On top of a robot's forearm, a small housing offers the gripper its electrical socket and two air outlets, all facing forward. Distances are counted forward from the forearm's rear end, and sideways from its middle, with left and right as seen from in front.

- The seat is flat, 59 mm wide and 34 mm long, with M3 threads at 7 mm, 21 mm to each side.
- An opening in it, from 15 to 28 mm, reaches 24.5 mm to the left and 22 mm to the right. One 4 mm cable and two 4 mm air tubes come up through it.
- The socket screws into an M10×1 thread, and its plug is 16 mm wide. The cable bends at 12.6 mm radius or more.
- The air fittings have M5 threads and are 8.5 mm across flats. Pressure is 6 bar.
- The elbow turns 2 mm behind the forearm's end.
- Hands will pull on the plugs. Splashes stay out.
- 300 a year, on a small tooling budget.

Tubes bent inside such a small housing would kink, so the housing itself carries the air. Its left half is solid. Two 4.2 mm holes rise from below and meet two from the front, with an M5 thread at each end for a fitting. The right half is hollow, so that the cable can turn toward the socket in an easy bend.

Sand casting in A356 gives both halves in one piece for the price of a pattern and a core. The solid half must be sound, so each hood needs a leak test at 6 bar.

All three outlets stand in one row, 27.5 mm above the seat, on a raised front plate. Only that plate and the foot are milled flat. The socket is 21 mm from the nearest air outlet, which leaves about 8 mm between plug and fitting. Two M3 screws are sunk deep from above, with 10 mm of metal under their heads. The back slopes down toward the elbow.

CAD program (CadQuery, mm):

```python
"""Outlet hood, drawn in its place on the forearm.

x runs to the right as seen from in front, from the forearm's middle. y runs backward, and the forearm's rear end is at y = 232. The seat is at z = 45.5.
"""

import cadquery as cq

STOCK = 2  # on cast faces that are machined
DRAFT = 1.2  # on square sides of the castings, so that the patterns draw
TAP_DRILL = 4.2  # M5
CLEAR = 3.4  # M3
DRILL_POINT = 0.3  # of the diameter


def box_corners(a0, a1, b0, b1):
    return [(a0, b0), (a1, b0), (a1, b1), (a0, b1)]


PORT_THREAD = 10
HOOD_X, HOOD_Y, HOOD_TOP, HOOD_CREST, HOOD_BACK = 28, (199, 230), 90, 218, 68
HOOD_PLATE = (4, 2)  # the raised plate on its front: height, and margin
TOOL_SOCKET = (15, 73)
TOOL_AIR, AIR_RISER_Y = [(-6, 73), (-18, 73)], 210
HOOD_SEAT = 45.5
HOOD_SCREWS = [(x, 225) for x in (-21, 21)]


def rounded(corners, radius):
    return cq.Sketch().polygon([*corners, corners[0]]).vertices().fillet(radius)


HOOD_SCREW_SEAT = HOOD_SEAT + 10


def hood_plan(front, rear, margin=0):
    return rounded(box_corners(margin - HOOD_X, HOOD_X - margin, front, rear), 3)


def hood_skin():
    (front, rear), (plate, margin), foot = HOOD_Y, HOOD_PLATE, HOOD_SEAT - STOCK
    side = (
        cq.Workplane("YZ")
        .polyline([(front, foot), (rear + 1, foot), (rear + 1, HOOD_BACK - 2), (HOOD_CREST, HOOD_TOP), (front, HOOD_TOP)])
        .close()
        .extrude(HOOD_X + 1, both=True)
    )
    for (y, z), radius in (((HOOD_CREST, HOOD_TOP), 9), ((rear + 1, HOOD_BACK - 2), 25)):
        side = side.edges(cq.selectors.NearestToPointSelector((0, y, z))).fillet(radius)
    base = cq.Workplane("XY", origin=(0, 0, foot))
    body = base.placeSketch(hood_plan(front + plate - 0.5, rear + 0.6)).extrude(HOOD_TOP - foot, taper=DRAFT)
    raised = (
        cq.Workplane("XY", origin=(0, 0, foot))
        .placeSketch(hood_plan(front - STOCK - 0.6, AIR_RISER_Y, margin))
        .extrude(HOOD_TOP - margin - foot, taper=DRAFT)
    )
    return body.intersect(side).union(raised)


def hood_room():
    """What the core forms behind the socket; the left half is solid, and drilled for the air."""
    sections = [
        rounded(box_corners(left, right, front, rear), 3).moved(cq.Location(cq.Vector(0, 0, z)))
        for z, left, right, front, rear in (
            (HOOD_SEAT - STOCK - 1, 4, 24, 205, 220.5),
            (HOOD_BACK + 8, 4.8, 23.2, 205.8, 219.5),
            (HOOD_TOP - 4, 5.1, 22.9, 206.1, 213.5),
        )
    ]
    return cq.Workplane("XY").placeSketch(*sections).loft(ruled=True)


def air_hole(plane, origin, depth):
    """A drilled hole along the plane's y, tapped M5 for its first 6 mm."""
    r = TAP_DRILL / 2
    return (
        cq.Workplane(plane, origin=origin)
        .polyline([(0, 0), (2.5, 0), (2.5, 6), (r, 6), (r, depth), (0, depth + DRILL_POINT * TAP_DRILL)])
        .close()
        .revolve(360, (0, 0), (0, 1))
    )


hood = hood_skin().cut(hood_room())

# The seat and the front are milled right across
hood = hood.cut(cq.Workplane("XY", origin=(0, 200, HOOD_SEAT - 20)).box(100, 100, 20, centered=(True, True, False)))
hood = hood.cut(cq.Workplane("XY", origin=(0, HOOD_Y[0] - 20, 0)).box(100, 20, 120, centered=(True, False, False)))

# Screw holes, with flat seats for the heads
hood = hood.cut(
    cq.Workplane("XY", origin=(0, 0, HOOD_SEAT))
    .pushPoints(HOOD_SCREWS)
    .circle(CLEAR / 2)
    .extrude(HOOD_SCREW_SEAT - HOOD_SEAT + 1)
)
hood = hood.cut(
    cq.Workplane("XY", origin=(0, 0, HOOD_SCREW_SEAT))
    .pushPoints(HOOD_SCREWS)
    .circle(6.2 / 2)
    .extrude(HOOD_TOP - 4 - HOOD_SCREW_SEAT)
)

# The tool's socket opens into the room
hood = hood.cut(
    cq.Workplane("XZ", origin=(0, HOOD_Y[0], 0))
    .center(*TOOL_SOCKET)
    .circle(PORT_THREAD / 2)
    .extrude(-9)
)

# Air passages: risers from the seat, met by holes from the front
for x, z in TOOL_AIR:
    hood = hood.cut(air_hole("XZ", (x, AIR_RISER_Y, HOOD_SEAT), z - HOOD_SEAT + 3))
    hood = hood.cut(air_hole("XY", (x, HOOD_Y[0], z), AIR_RISER_Y - HOOD_Y[0] - 1))

result = hood
```
